In a hand crimping tool this screw sets the finished length of the connector, by backing a hardened rocker inside the handle. Distances are from the handle's heel, forward along the screw's axis.
- It runs in a fixed block threaded M6 × 1, from 12 to 18 mm.
- Its tip stands at 28.5 mm for the shortest setting and backs out by 10 mm.
- The rocker's rounded nose touches the tip within 2 mm of the axis, and slides up across it as the screw backs out.
- A lock nut 9 mm long sits on the screw behind the heel. The last 2 mm of its bore are opened to 6.5 mm.
- Thrust on the tip: up to 2.7 kN.
- Turned by the fingers, in damp air; it is the part that shows at the rear.
- 30,000 a year.

Thrust on a thread and 30,000 pieces a year point to a cold-headed screw with a rolled thread. It is boron steel 23MnB4, hardened to 42 HRC, nickel plated and baked. At 2.7 kN the M6 section carries 2,700 / 20.1 = 134 MPa, and a nose 2 mm off the axis can add 2,700 × 2 / 12.7 = 425 MPa in bending, so the screw has to be hard.

The shank is 38 mm long: 28.5 mm ahead of the heel, 9 mm for the lock nut and 0.5 mm to spare. Its flat tip is 5 mm across, so the rocker's nose stays on it at both ends of the range.

The fingers turn a flange 16.5 mm across and 3 mm thick. The screw starts as 7 mm wire. The shank is extruded down to 5.35 mm for rolling, and the flange takes 16.7 mm of wire, 2.4 diameters, which can be upset without buckling. The 7 mm stub behind the flange is the wire left as it was. The thread stops 1.5 mm short of the flange, and the nut's opened bore clears that run-out.

The model, in FreeCAD:

```python
"""Adjusting screw. z = 0 is the flange's front face, 9.5 mm behind the heel at the shortest setting, and z points to the rear.
The X values are measured rearward from the handle's pivot, which lies 7.5 mm ahead of the heel."""

import FreeCAD as App
import Part
from FreeCAD import Vector

HEEL_X = 7.5
SCREW_D = 6
SCREW_PITCH = 1
SCREW_TIP_X = -21
LOCK_T = 4
HUB_L = 5
LOCK_GAP = 0.5
FLANGE_D, FLANGE_T, STUB_D, STUB_L = 16.5, 3, 7, 5.5
FLANGE_X = HEEL_X + LOCK_T + HUB_L + LOCK_GAP
SHANK_L = FLANGE_X - SCREW_TIP_X
SHANK_D, RUN_OUT = SCREW_D - 0.65 * SCREW_PITCH, 1.5  # blank of the rolled thread
BREAK = 0.3

flange = Part.makeCylinder(FLANGE_D / 2, FLANGE_T)
rims = [e for e in flange.Edges if isinstance(e.Curve, Part.Circle)]
flange = flange.makeChamfer(BREAK, rims)

stub = Part.makeCylinder(STUB_D / 2, STUB_L, Vector(0, 0, FLANGE_T))
rear_rim = [e for e in stub.Edges if e.BoundBox.ZMin > FLANGE_T + STUB_L / 2]
stub = stub.makeChamfer(BREAK, rear_rim)

shank = Part.makeCylinder(SCREW_D / 2, SHANK_L - RUN_OUT, Vector(0, 0, -SHANK_L))
tip_rim = [e for e in shank.Edges if e.BoundBox.ZMax < -SHANK_L / 2]
shank = shank.makeChamfer(SCREW_PITCH / 2, tip_rim)

run_out = Part.makeCylinder(SHANK_D / 2, RUN_OUT, Vector(0, 0, -RUN_OUT))

result = flange.fuse(stub).fuse(run_out).fuse(shank)
Part.show(result)
```
